- Carries one rotor of a small racing drone. Datum: the axis of a post screw; u runs from it towards the motor, v across.
- A flat floor plate lies on top as far as u = 13 mm. M3 screws enter it from below at u = 0 and u = 7.8.
- A third M3 screw, at u = -7.5, v = 3.6, clamps a keel plate underneath. It may be slackened but not removed when the arm is changed.
- The craft's centre line passes 14.5 mm inboard of the datum, square to a line at 26° to u. The opposite arm starts there.
- Motor at u = 85: M3 holes on a 16 mm circle, at 45° to u; other makes go up to 19 mm. Its M3 x 8 screws enter 3.5 mm feet, with windings 4.9 mm above the seat. The shaft's 5.4 mm retaining screw is reached from below.
- Thrust: 14 N upward at the motor.
- One spare must fit all four corners, left and right, and cost under €3.
- Flown outdoors in dry weather. 600 a year, plus spares.

The price and the single spare point to a flat shape that works either way up, so I rout it from phenolic laminate sheet with no countersinks.

Bending decides the section. At the u = 7.8 hole the lever is 77.2 mm. With 14 mm width and 4 mm thickness, 14 x 77.2 / (10.8 x 4² / 6) = 38 MPa, against roughly 100 MPa at break. The 4 mm also suits the motor screws: an M3 x 8 stands 4 mm into the motor, through the foot and 0.9 mm short of the windings.

The keel screw gets an open notch instead of a hole, facing the centre line. With the other two screws out, the arm slides off sideways. The root stops 0.1 mm short of the centre line, which leaves 0.2 mm between a pair.

At the motor, the arm widens to a lobed pad 30 mm across. Four slots cover circles from 16 to 19 mm, and an 8 mm hole gives access to the shaft screw.

The part in build123d (millimetres):

```python
"""Arm. One shape for all four corners, two of them turned over. The origin is under the post."""

from math import cos, radians, sin
from build123d import *

ARM_T = 4
POST_X = 14.5
POST_Y = 30
KEEL_SCREW_X = 6.2
ARM_SWEEP, ARM_LENGTH, ARM_WIDTH = 26, 85, 14  # the length runs from the post to the motor
ARM_SCREW_U = 7.8
ROOT_INNER_Y, ROOT_OUTER_Y, ROOT_GAP = 24.5, 36.5, 0.1
PAD_HALF, PAD_CENTRE_D = 15, 8
MOTOR_PCD, MOTOR_PCD_WIDE = 16, 19  # M3 motor mount, 16 to 19 mm circle
M3_CLEAR = 3.2


def on_arm(u, v=0):
    """The place in plan that lies u along the rear left arm from its post, and v aft of its axis."""
    a = radians(ARM_SWEEP)
    return POST_X + u * cos(a) - v * sin(a), POST_Y + u * sin(a) + v * cos(a)


def in_arm(x, y):
    """The arm's own u and v of a place in plan."""
    a = radians(ARM_SWEEP)
    return (x - POST_X) * cos(a) + (y - POST_Y) * sin(a), (y - POST_Y) * cos(a) - (x - POST_X) * sin(a)


def arm_edge(v, x=None, y=None):
    """Where the arm's edge at v reaches that x or y."""
    a, (x0, y0) = radians(ARM_SWEEP), on_arm(0, v)
    return on_arm((x - x0) / cos(a) if y is None else (y - y0) / sin(a), v)


def outline(corners, plane=Plane.XY):
    """A sketch through corners (x, y) or (x, y, radius)."""
    with BuildSketch(plane) as sketch:
        with BuildLine():
            FilletPolyline(*[c[:2] for c in corners], radius=[c[2] if len(c) > 2 else 0 for c in corners], close=True)
        make_face()
    return sketch.sketch


half, tip = ARM_WIDTH / 2, ARM_LENGTH
pad = [(tip - 17, half, 20), (tip - 9, PAD_HALF, 2), (tip - 4, PAD_HALF, 2), (tip, 10.6, 3.5), (tip + 4, PAD_HALF, 2),
       (tip + 11.5, PAD_HALF, 3), (tip + 15.5, 7, 3)]
root = [(*in_arm(*arm_edge(-half, y=ROOT_INNER_Y)), 20), (*in_arm(ROOT_GAP, ROOT_INNER_Y), 0.5),
        (*in_arm(ROOT_GAP, POST_Y - M3_CLEAR / 2), 0.5), (*in_arm(KEEL_SCREW_X + M3_CLEAR / 2, POST_Y - M3_CLEAR / 2), 1.5),
        (*in_arm(KEEL_SCREW_X + M3_CLEAR / 2, POST_Y + M3_CLEAR / 2), 1.5), (*in_arm(ROOT_GAP, POST_Y + M3_CLEAR / 2), 0.5),  # open notch for the keel screw
        (*in_arm(ROOT_GAP, ROOT_OUTER_Y), 0.5), (*in_arm(*arm_edge(half, y=ROOT_OUTER_Y)), 30)]
with BuildPart() as arm:
    extrude(outline(root + pad + [(tip + 10.3, 0, 3)] + [(u, -v, r) for u, v, r in reversed(pad)]), ARM_T, dir=(0, 0, 1))
    with BuildSketch():
        with Locations((0, 0), (ARM_SCREW_U, 0)):
            Circle(M3_CLEAR / 2)
        with Locations((tip, 0)):
            Circle(PAD_CENTRE_D / 2)
            with PolarLocations((MOTOR_PCD + MOTOR_PCD_WIDE) / 4, 4, 45):
                SlotCenterToCenter((MOTOR_PCD_WIDE - MOTOR_PCD) / 2, M3_CLEAR)
    extrude(amount=ARM_T, mode=Mode.SUBTRACT)

result = arm.part
```
